We need 240,000 shafts a year for a miniature motor that lifts 0.25 N at 49,000 rpm. From the upper bushing's outer face as datum, two oil-filled bushings of 1.01 mm bore span 0 to -6.4 mm. The rotor's cap, with a 0.99 mm bore, is pressed on from above; it must stop by itself with its seat 0.35 mm up, and it ends at 2.3 mm. A propeller with a 3.6 mm hub and a 0.98 mm bore goes on above the cap, and owners push it on and pull it off with about 25 N. Below the lower bushing a 0.3 mm washer and a 0.2 mm E-clip for a 0.8 mm groove keep the rotor in, with no more than 0.2 mm of end play; the floor allows 1.5 mm there.

A shoulder on the shaft stops the cap and so sets the end play without a gauge. It is 1.7 mm across and 0.3 thick, and rides 0.05 mm above the upper bushing.

Turning it from 1.7 mm bar would cut away about two thirds of the metal. Heading it from wire upsets less than 1 mm of length, and suits 240,000 a year. The steel is stainless 420, hardened for wear in the bushings and then ground.

The shaft is 1.0 mm from end to end and 13.3 long, because the grooved end has to pass through both bushings. It ends level with the propeller hub's top. Chamfers of 0.1 mm lead it into the presses.

The groove is 0.8 mm in diameter and 0.25 wide, and leaves 0.1 mm under the lower bushing, 0.15 of end play in all. A land of 0.4 mm remains below it. Pulling a propeller off shears that land over about 1 mm² at 25 MPa, far below the steel's strength.

The part in CadQuery (millimetres):

```python
"""Shaft. z = 0 is its lower, grooved end, 7.4 below the upper bushing's outer face; SHAFT_FOOT, SHAFT_TOP, GROOVE_Z, TUBE_TOP and SHOULDER_Z count from a level 0.9 lower."""

import cadquery as cq

SHAFT_D, SHAFT_FOOT, SHAFT_TOP, SHAFT_CHAMFER = 1, 0.9, 14.2, 0.1       # ground to +0 / -0.004
SHOULDER_D, SHOULDER_T = 1.7, 0.3           # stops the cap as it is pressed on, and rides on the upper bushing
GROOVE_D, GROOVE_W, GROOVE_Z = 0.8, 0.25, 1.3       # for a DIN 6799 clip of size 0.8
TUBE_TOP = 8.1
BUSH_FLANGE_T = 0.2
END_PLAY = 0.05                             # over the upper bushing; 0.1 more lies under the lower one
SHOULDER_Z = TUBE_TOP + BUSH_FLANGE_T + END_PLAY

shaft = (
    cq.Workplane("XY")
    .circle(SHAFT_D / 2)
    .extrude(SHAFT_TOP - SHAFT_FOOT)
    .faces("<Z or >Z")
    .edges()
    .chamfer(SHAFT_CHAMFER)
)
shoulder = (
    cq.Workplane("XY")
    .workplane(offset=SHOULDER_Z - SHAFT_FOOT)
    .circle(SHOULDER_D / 2)
    .extrude(SHOULDER_T)
)
groove = (
    cq.Workplane("XY")
    .workplane(offset=GROOVE_Z - SHAFT_FOOT)
    .circle(SHAFT_D)
    .circle(GROOVE_D / 2)
    .extrude(GROOVE_W)
)

result = shaft.union(shoulder).cut(groove)
```
